Behind the electronics of a cargo drone the body is open between two plates 60 mm apart, and this wall has to close it to IP54 while the battery's leads pass through. Take the middle of its rear face at the lower plate as datum, with x across and y aft: on each side it must meet the flat flange of an arm socket at x = ±120, y = 52, and the lower plate, 2.5 mm thick, has slots 1.8 mm wide from x = ±24.85 to ±55.15. Four 8 mm leads at x = ±17 and ±40 and a 3 mm lead at x = 0 come through 36 mm up, in grommets that need 14 mm and 11 mm holes; the wall carries no load from the arms, and 40 a year are needed.

One folded sheet closes the gap with no corner seams. The middle is 158 mm wide, and a 66 mm wing on each side turns aft by 52° to end 0.3 mm from the socket's flange, where a bead of sealant fills the joint.

With no structural load 1.5 mm is enough, and it is the panel that the grommets grip. I choose 5052-H32 because the inside bend radius is only 2 mm, where 6061-T6 would risk cracking.

The blank is laser-cut with its five holes and then bent twice on a brake, so no tool is bought. Two tabs, 30 mm long and 1.5 mm deep, locate it in the lower plate. They don't reach through, which leaves the slot's mouth for sealant. The top edge is plain, so the upper plate can simply be lowered on. The sheet is anodised.

The part in CadQuery (millimetres):

```python
"""Back wall. Its z = 0 is midway between the plates, 30 mm above the brief's datum."""

import math

import cadquery as cq

THIN = 1.5
PLATE = 2.5
BELLY_Z, GAP = 385, 60
FLOOR_Z = BELLY_Z + PLATE
AXIS_Z = FLOOR_Z + GAP / 2
BACK_WALL_X = 79
BACK_WING = 66
BACK_ANGLE = 52
BACK_BEND = 2
BACK_TAB = (25, 55)
TAB_H = 1.5
HEAVY_T = 2
STANDOFF_H = 20  # height of the circuit board above the lower plate
POWER_Z = FLOOR_Z + STANDOFF_H
TERMINAL_X = (17, 40)
TERMINAL = (13, 10)
FEED_Z, FEED_D = POWER_Z + HEAVY_T + TERMINAL[1] + 4, 8
SMALL_GROMMET, LARGE_GROMMET = (11, 3, 14, 1.5), (14, FEED_D, 18, 2)  # hole, bore, flange and its thickness: split grommets, in holes that pass the plugs and lugs
FEED_HOLES = [(s * x, LARGE_GROMMET[0]) for s in (1, -1) for x in TERMINAL_X] + [(0, SMALL_GROMMET[0])]
SIDES = (1, -1)


def polar(radius, angle):
    return cq.Vector(radius * math.cos(math.radians(angle)), radius * math.sin(math.radians(angle)))


tip = cq.Vector(BACK_WALL_X, 0) + polar(BACK_WING, BACK_ANGLE)
outer_tip = tip + polar(THIN, BACK_ANGLE - 90)
outer_x = BACK_WALL_X + THIN * math.tan(math.radians(BACK_ANGLE / 2))

half = [(BACK_WALL_X, 0), (tip.x, tip.y), (outer_tip.x, outer_tip.y), (outer_x, -THIN)]
wall = (
    cq.Workplane("XY", origin=(0, 0, -GAP / 2))
    .polyline(half + [(-x, y) for x, y in reversed(half)])
    .close()
    .extrude(GAP)
)
wall = wall.edges("|Z").edges(">>Y[1]").fillet(BACK_BEND)
wall = wall.edges("|Z").edges("<Y").fillet(BACK_BEND + THIN)

tabs = (
    cq.Workplane("XZ")
    .pushPoints([(s * sum(BACK_TAB) / 2, -(GAP / 2 + TAB_H) / 2) for s in SIDES])
    .rect(BACK_TAB[1] - BACK_TAB[0], GAP / 2 + TAB_H)
    .extrude(THIN)
)
wall = wall.union(tabs)

for x, d in FEED_HOLES:
    wall = wall.cut(cq.Workplane("XZ").moveTo(x, FEED_Z - AXIS_Z).circle(d / 2).extrude(THIN))

result = wall
```
